We need the third plate in a robot forearm's stack. Datum: the forearm's axis, angles counter-clockwise from above.

- In frames turned 45° and every 90° on: a servo stands on x 7.3 to 30.3, y −6 to 14, with M2 screws at (26.3, −2) and (15.8, 10). Its spool bracket has 2.2 mm screws at (37.5, 1.2) and (37.5, 6.8). Its cord pulls up at (36.7, 1), 233 N at peak.
- M3 standoffs clamp the plate at radius 38.5, at 37° and every 90° on.
- Cords of 0.8 mm from below, wandering 0.6, pass at x 36.7 in turned frames: 15° and 105°, y 1; 195° and 285°, y 0.4 and 7.6; 75°, 165°, 255° and 345°, y 0.7 and 7.3.
- Leads to 1.3 mm thick pass at radius 41: 68.5°, 97°, 157°.
- Shell ribs start at radius 42.5.
- Cooling air needs 750 mm² free.

Yearly need: 50.

Everything here is a hole or a notch in one plane, so the plate is laser-cut from 2 mm 6061-T6 sheet and tumbled. Fifty a year need no tool.

Each servo's cord pulls 6.5 mm from a standoff, so the load goes almost straight into a column, and I stay at 2 mm.

The disc is 42.2 mm in radius, 0.3 short of the shell's ribs, which it centres. The 14 cord holes are 3.4 mm: with 0.6 of wander and half the cord's thickness, 0.7 mm stays clear. Leads lie in three open notches 4.5 mm wide, so they can be laid in from the side.

Air rises through a 22 mm centre hole and four 14 mm windows between the servos, 996 mm² in all. The servos' inner edges cover about 160 of that, leaving some 835.

M2 and 2.2 mm screws pass 2.4 mm holes, and the M3 studs 3.4 mm ones.

CAD program (CadQuery, mm):

```python
"""Upper deck."""

import math
import cadquery as cq

FINGERS = ("index", "middle", "ring", "little")
RING_Z = (3.5, 12)
DECK_R, DECK_T, TOP_DECK_T = 42.2, (2, 2.5, 2), 3  # the middle tier's cords pull midway between the columns
STANDOFF = 36
TIER_ANGLES = (15, 75, 45)
TIER_Z = [RING_Z[1] + (k + 1) * STANDOFF + sum(DECK_T[:k + 1]) for k in range(3)]  # upper face of each motor deck
TOP_Z = TIER_Z[-1] + STANDOFF + TOP_DECK_T
DECK_HOLE_D, CORD_HOLE_D, WINDOW_AT, WINDOW_D = 22, 3.4, (14, 22), 14  # a cord passes the decks without touching, wherever it lies in its spool's groove
COLUMN_R, COLUMN_ANGLE = 38.5, 37
LANE_R = 41
LANE_D = 4.5
FEED_LANES, WRIST_LANE = (337, 67, 97), 157
SERVO = (23, 20, 34)
SERVO_AT, SERVO_AXIS_Z, SERVO_SCREWS = (18.8, 4), 24.5, [(7.5, -6), (-3, 6)]
SERVO_BOSS = 1
SPOOL_R = 3
SPOOL_HUB_L = 4
SPOOL_GROOVE = 2.4
SPOOL_GROOVE_AT = SPOOL_HUB_L + SPOOL_GROOVE / 2
SPOOL_FROM = SERVO[0] / 2 + SERVO_BOSS + 0.2
CORD_R = SERVO_AT[0] + SPOOL_FROM + SPOOL_GROOVE_AT  # how far from the forearm's axis the cords rise
BRACKET_SCREWS = [(18.7, -2.8), (18.7, 2.8)]
ADJUSTER_SPAN = 8
M2_CLEAR, M3_CLEAR = 2.4, 3.4
CORD_ANGLES = {"index knuckle": 195, "index middle": 225, "middle knuckle": 255, "middle middle": 105, "ring knuckle": 75, "ring middle": 45,
               "little knuckle": 345, "little middle": 315, "spread": 285, "thumb swing": 165, "thumb middle": 135, "thumb tip": 15}
OPPOSED = ("spread", "thumb swing", *(f"{digit} knuckle" for digit in FINGERS))


def polar(r, angle):
    return r * math.cos(math.radians(angle)), r * math.sin(math.radians(angle))


def both(v):
    return -v, v


COLUMNS = [polar(COLUMN_R, COLUMN_ANGLE + 90 * k) for k in range(4)]


def turned(point, angle):
    x, y = point
    c, s = polar(1, angle)
    return x * c - y * s, x * s + y * c


def tier_of(name):
    return [angle % 90 for angle in TIER_ANGLES].index(CORD_ANGLES[name] % 90)


def cord_spots(name, z=TOP_Z):
    """Where a servo's cord, and its opposed cord if it has one, pass the height z; opposed cords draw apart from spool to adjusters."""
    spool_z = TIER_Z[tier_of(name)] + SERVO_AXIS_Z
    half = SPOOL_R + (ADJUSTER_SPAN / 2 - SPOOL_R) * (z - spool_z) / (TOP_Z - spool_z)
    return [turned((CORD_R, SERVO_AT[1] + y), CORD_ANGLES[name]) for y in (both(half) if name in OPPOSED else (-SPOOL_R,))]


def motor_deck(k):
    """Each deck has only the holes and notches that its own tier, the cords from below and the leads going up need."""
    quarters = [TIER_ANGLES[k] + angle for angle in range(0, 360, 90)]
    windows = [turned(WINDOW_AT, angle) for angle in quarters]
    screws = [turned((SERVO_AT[0] + x, SERVO_AT[1] + y), angle) for angle in quarters for x, y in SERVO_SCREWS + BRACKET_SCREWS]
    cords = [spot for name in CORD_ANGLES if tier_of(name) < k for spot in cord_spots(name, TIER_Z[k])]

    deck = cq.Workplane("XY").circle(DECK_R).circle(DECK_HOLE_D / 2).extrude(DECK_T[k])
    for spots, d in ((COLUMNS, M3_CLEAR), (windows, WINDOW_D), (screws, M2_CLEAR), (cords, CORD_HOLE_D)):
        if spots:
            holes = cq.Workplane("XY").pushPoints(spots).circle(d / 2).extrude(DECK_T[k])
            deck = deck.cut(holes)
    for angle in (*FEED_LANES[min(k, 1):], WRIST_LANE):
        notch = (
            cq.Workplane("XY")
            .pushPoints([polar(DECK_R, angle)])
            .slot2D(2 * (DECK_R - LANE_R) + LANE_D, LANE_D, angle)
            .extrude(DECK_T[k])
        )
        deck = deck.cut(notch)
    return deck


result = motor_deck(2)
```
